Body of an inductive sensor tied to a plastic feed hose, later filled with resin. Datum: mid-length; x along the hose, z up from the underside (mm).

- Hose, 8 to 25, lies in a V 18 wide and 0.8 deep, shared with a 1 thick cover that closes the underside.
- Ties, 4.8 × 1.4, at x = −23 and 22, press with 100 N each and must stay captive while loose.
- Core, 17 long and 16.2 wide, at x = 7, z 2.1 to 5.6.
- Board, 12.5 × 0.8, x −33.5 to 31, underside z = 5.6. Notched round the plug from x = −24, with a tongue 3 wide that runs through the plug's seat to x = −35.6. Parts 1.9 high, 1.2 near the ties. Holes at y = 0: 1.7 at x = −16, 2.1 at x = 29.
- Plug axis z = 6: shank 6.2, collar 6.7 seated at x = −34.8. Its upper pin ends at x = −28, z = 7.7; a 0.8 lead runs on from there under the near tie.
- Lamp, 3, at (−31, −5.1); flange top z = 8.8.
- 100 N sideways on the plug at x = −44.
- −20 to 60 °C; 5,000 a year.

The body needs many seats in one piece, so it is injection moulded in polycarbonate, with walls of 1.2 mm and the underside open for the core of the mould. Two side slides form the tie grooves and a third the plug's seat.

The grooves set the height. Board parts under them reach z = 7.6, so the neck is hollow to 7.8 and 9 mm high outside. The upper pin's lead reaches 8.1, so the neck's inner edge is cut back there, sloping down from 8.4, and the lead dips under the tie. A 1.8 mm tie space and 1.2 mm lips bring the bar to 12 mm. The lips leave a 3 mm mouth, too narrow for a 4.8 mm tie. The neck is 17 mm wide with 4.5 mm corners, so each tie stays within the 20 mm width.

Inside, the board rests against four ribs and locates on two 1.4 mm pegs. Eight ledges carry the cover. The plug gets a 6.3 mm bore and 6.9 mm spot face; resin shares its side load. The lamp has a 3.2 mm hole and a boss for its flange.

The part in CadQuery (millimetres):

```python
"""Housing."""

import cadquery as cq
from math import radians, tan

LENGTH, WIDTH, HEIGHT = 70, 20, 12
END_W, END_H, TAPER_L = 17, 10.5, 8
EDGE_R = 0.7
WALL, INNER_R = 1.2, 0.5
DRAFT, SLIDE_DRAFT = 1, 0.6
GROOVE_XS = (-23, 22)  # for cable ties to 4.8 x 1.4
GROOVE_W, MOUTH_W = 5.5, 3
LIP_T = 1.2  # a rounded lip of 1 would not fill
NECK_W, NECK_H, NECK_R = 17, 9, 4.5
TROUGH_W, TROUGH_H = 18, 0.8  # a shallow V centres it on the hose, and leaves room for the cordset's nut
RIB_XS, RIB_T, RIB_Y = (-16, 29), 1, 5.2  # the board's seat
LEDGE_XS, LEDGE_Y = (-29, -16, 16, 29), 7  # the cover's seat
PEG_XYS, PEG_D = ((-16, 0), (29, 0)), 1.4
RAMP_L, RAMP_W, RAMP_H = 1.4, 6, 0.6  # the neck's inner edge is cut back behind the upper pin, for its lead
COVER_T = 1
PLUG_L, PLUG_Z = 9, 6
COLLAR_D, COLLAR_END = 6.7, PLUG_L + 0.2
SHANK_D = 6.2
SEAT_D, SPOT_D = SHANK_D + 0.1, COLLAR_D + 0.2  # a glued slip fit behind a square spot face
CORE_H = 3.5
CORE_GAP = 0.3  # to the cover: room for the glue line and the ferrite's scatter
LED_X, LED_Y, LED_TOP = -31, -5.1, 13
LED_D, LED_H, LED_PLAY = 3, 5.2, 0.2
LED_FLANGE_H = 1
BOSS_R = 2.7  # the flange's seat, in the corner under the roof
BOARD_T = 0.8
CORE_Z = TROUGH_H + COVER_T + CORE_GAP
BOARD_Z = CORE_Z + CORE_H
LED_Z = LED_TOP - LED_H
PLUG_AT = (-LENGTH / 2 - PLUG_L, 0, PLUG_Z)
LED_AT = (LED_X, LED_Y, LED_Z)


def tapered(workplane, size, end, inset):
    """The bar's plan, or its side view mirrored about the floor, drawn in by inset."""
    half = [(-LENGTH / 2, -end / 2), (TAPER_L - LENGTH / 2, -size / 2), (LENGTH / 2 - TAPER_L, -size / 2), (LENGTH / 2, -end / 2)]
    outline = workplane.polyline(half + [(-x, -y) for x, y in half]).close()
    return outline.offset2D(-inset, "intersection") if inset else outline


def blocks(inset, gap, radius):
    """The middle and the two tapered ends, gap apart at the grooves, with rounded edges."""
    top = HEIGHT + 1
    low, high = gap / 2, gap / 2 + top * tan(radians(DRAFT))
    bar = tapered(cq.Workplane("XY"), WIDTH, END_W, inset).extrude(top, taper=DRAFT)
    for x in GROOVE_XS:
        bar = bar.cut(
            cq.Workplane("XZ", origin=(x, WIDTH, 0))
            .polyline([(-low, 0), (low, 0), (high, top), (-high, top)])
            .close()
            .extrude(2 * WIDTH)
        )
    side = tapered(cq.Workplane("XZ", origin=(0, WIDTH, 0)), 2 * HEIGHT, 2 * END_H, inset).extrude(2 * WIDTH)
    return bar.intersect(side).edges("not <Z").fillet(radius)


def neck(inset):
    """The waist that a tie runs round; its crown is the draft for the side slides."""
    half, high, lean = NECK_W / 2 - inset, NECK_H - inset, tan(radians(DRAFT))
    shoulder = (half - high * lean, high - half * lean)
    reach = LENGTH / 2 - TAPER_L / 2
    return (
        cq.Workplane("YZ", origin=(-reach, 0, 0))
        .polyline([(-half, 0), (half, 0), shoulder, (0, high), (-shoulder[0], shoulder[1])])
        .close()
        .extrude(2 * reach)
        .edges("|X")
        .edges(">>Z[-2]")
        .fillet(NECK_R - inset)
    )


def channels():
    """One side's half of both tie grooves under their lips, as the side slide forms it."""
    return (
        cq.Workplane("ZX", origin=(0, -WIDTH / 2, 0))
        .pushPoints([(0, x) for x in GROOVE_XS])
        .rect(2 * (HEIGHT - LIP_T), GROOVE_W)
        .extrude(WIDTH / 2, taper=SLIDE_DRAFT)
    )


def below(lift=0):
    """All that lies under the hose face, when that is raised by lift."""
    half = [(-2 * WIDTH, -2 * HEIGHT), (-2 * WIDTH, lift), (-TROUGH_W / 2, lift)]
    return (
        cq.Workplane("YZ", origin=(-LENGTH, 0, 0))
        .polyline([(-y, z) for y, z in half] + [(0, TROUGH_H + lift)] + half[::-1])
        .close()
        .extrude(2 * LENGTH)
    )


def outside():
    """The housing before it is hollowed."""
    bar = blocks(0, MOUTH_W - 2 * (HEIGHT - LIP_T) * tan(radians(DRAFT)), EDGE_R)
    groove = channels()
    return bar.cut(groove).cut(groove.mirror("XZ")).union(neck(0))


def room():
    """The hollow, open toward the hose."""
    ramp = (
        cq.Workplane("XZ", origin=(GROOVE_XS[0] - GROOVE_W / 2 - WALL, RAMP_W / 2, NECK_H - WALL))
        .polyline([(-WALL, -RAMP_H), (2 * RAMP_L, -RAMP_H), (0, RAMP_H), (-WALL, RAMP_H)])
        .close()
        .extrude(RAMP_W)
    )
    return blocks(WALL, GROOVE_W + 2 * WALL, INNER_R).union(neck(WALL)).union(ramp)


def seat():
    """The plug's seat and the spot face for its collar, as the end slide forms them."""
    x, y, z = PLUG_AT
    spot = cq.Workplane("YZ", origin=(x + PLUG_L, y, z)).circle(SPOT_D / 2).extrude(COLLAR_END - PLUG_L)
    pin = cq.Workplane("YZ", origin=(x + COLLAR_END, y, z)).circle(SEAT_D / 2).extrude(2 * WALL)
    return spot.union(pin)


def supports(z, xs, y):
    """Pairs of ribs that start at z, y off the middle, and thicken toward the roof."""
    lean, top = tan(radians(SLIDE_DRAFT)), z + HEIGHT
    return (
        cq.Workplane(cq.Plane(origin=(0, 0, top), xDir=(1, 0, 0), normal=(0, 0, -1)))
        .pushPoints([(x, side * (y + WIDTH / 2)) for x in xs for side in (-1, 1)])
        .rect(RIB_T + 2 * top * lean, WIDTH + 2 * HEIGHT * lean)
        .extrude(HEIGHT, taper=SLIDE_DRAFT)
    )


def boss():
    """The seat of the LED's flange, widening toward the roof."""
    flat = TAPER_L - 2 * BOSS_R
    x, y = LED_X + BOSS_R - TAPER_L / 2, LED_Y + BOSS_R - TAPER_L / 2
    outlines = [
        cq.Workplane("XY", origin=(x, y, LED_Z + LED_FLANGE_H + rise))
        .rect(flat, flat)
        .offset2D(BOSS_R + rise * tan(radians(DRAFT)))
        .val()
        for rise in (0, HEIGHT)
    ]
    return cq.Workplane(obj=cq.Solid.makeLoft(outlines, True))


def make_housing():
    hollow = room()
    pegs = (
        cq.Workplane("XY", origin=(0, 0, BOARD_Z))
        .pushPoints(PEG_XYS)
        .circle(PEG_D / 2)
        .extrude(HEIGHT, taper=-DRAFT)
    )
    seats = (
        supports(BOARD_Z + BOARD_T, RIB_XS, RIB_Y)
        .union(supports(0, LEDGE_XS, LEDGE_Y))
        .union(pegs)
        .union(boss())
        .cut(below(COVER_T))
        .intersect(hollow)
    )
    led_hole = cq.Workplane("XY", origin=LED_AT).circle((LED_D + LED_PLAY) / 2).extrude(HEIGHT)
    return outside().cut(hollow).union(seats).cut(below()).cut(seat()).cut(led_hole)


result = make_housing()
```
